In a robot's wrist, a cover closes the bend reducer and holds the outer bearing of its input shaft. From the reducer's end face outward: the reducer has a 54 mm bore, 2 deep, and sixteen M3 screws on a 70 circle clamp cover and reducer to the forearm in a recess of 79; the bearing, 12 x 24 x 6, lies from 3 to 9 mm; a belt pulley's 17 mm hub starts at 9 and its 55 mm flange at 13.5. The forearm's side cover stands round all this from 5 mm outward, and is 77 mm across inside. The shaft has a 16 mm seal track inside the bearing, turns at 5,300 rpm and is pulled sideways by the belt; grease must not reach the belt, and 1,200 covers go out a year.

The bearing must sit true to the reducer. Spigot, bearing seat and circlip groove are therefore turned in one chucking, from 6061-T6, and the part is anodised.

A spigot of 53.96 mm, 1.5 long, centres the cover in the reducer. The flange is 78 across at its foot and 7 thick where the sixteen M3 screws pass. From 4.5 mm outward it narrows to 75.6, so that it goes inside the side cover.

The seat is 24 mm right through from the inside. A lip of 21 mm at the outer end stops the bearing, and a circlip in a 25.2 mm groove holds it from behind, so the shaft is located both ways. Behind the circlip the same bore takes a lip seal of 16 x 24 x 3. One diameter thus serves bearing and seal, and the grease stops before it reaches the bearing and the belt. Liquid gasket under the flange, inside the ring of screws, closes the joint with the reducer.

A boss of 34 mm carries the lip out to 10.5 mm. The pulley's hub turns inside the lip with 2 mm to spare all round, and the pulley's flange clears the boss by 3 mm.

The part in CadQuery (millimetres):

```python
"""Bend input cover. z runs outward from the wrist's centre, and the reducer's end face lies at z = 61."""

import cadquery as cq

CLEARANCE = {3: 3.4, 4: 4.5, 5: 5.5, 6: 6.6, 8: 9, 10: 11, 12: 13.5, 16: 18}
SLIP = 0.04

BEARINGS = {"686": (6, 13, 5), "6901": (12, 24, 6), "6808": (40, 52, 7), "6812": (60, 78, 10), "32912": (60, 85, 17)}  # bore, outside, width
BEND_FLANGE = 78
BEND_SCREWS = (16, 70)  # count, pitch circle
SMALL_SEAT = BEARINGS["6901"][1]
SPIGOT = 54 - SLIP

# Corners (diameter, z), with the chamfers drawn in
BEND_COVER = [
    (SMALL_SEAT, 59.5 + 0.3), (SMALL_SEAT + 2 * 0.3, 59.5),
    (SPIGOT - 2 * 0.3, 59.5), (SPIGOT, 59.5 + 0.3),
    (SPIGOT, 61),
    (BEND_FLANGE - 2 * 0.3, 61), (BEND_FLANGE, 61 + 0.3),
    (BEND_FLANGE, 65.5 - 0.3), (BEND_FLANGE - 2 * 0.3, 65.5),
    (75.6, 65.5), (75.6, 68), (34, 68),
    (34, 71.5 - 0.5), (34 - 2 * 0.5, 71.5),
    (21, 71.5), (21, 70), (SMALL_SEAT, 70),
]
SMALL_CIRCLIP = (25.2, 1.2)
SMALL_GROOVE = (SMALL_CIRCLIP[0], 62.7, 64)  # DIN 472, bore 24

cover = (
    cq.Workplane("XZ")
    .polyline([(d / 2, z) for d, z in BEND_COVER])
    .close()
    .revolve(360, (0, 0, 0), (0, 1, 0))
)

groove_d, groove_z0, groove_z1 = SMALL_GROOVE
groove = (
    cq.Workplane("XY", origin=(0, 0, groove_z0))
    .circle(groove_d / 2)
    .extrude(groove_z1 - groove_z0)
)

# Clearance holes for the cap screws
screw_count, screw_circle = BEND_SCREWS
screw_holes = (
    cq.Workplane("XY", origin=(0, 0, 61 - 1))
    .polarArray(screw_circle / 2, 0, 360, screw_count)
    .circle(CLEARANCE[3] / 2)
    .extrude(7 + 2)
)

result = cover.cut(groove).cut(screw_holes)
```
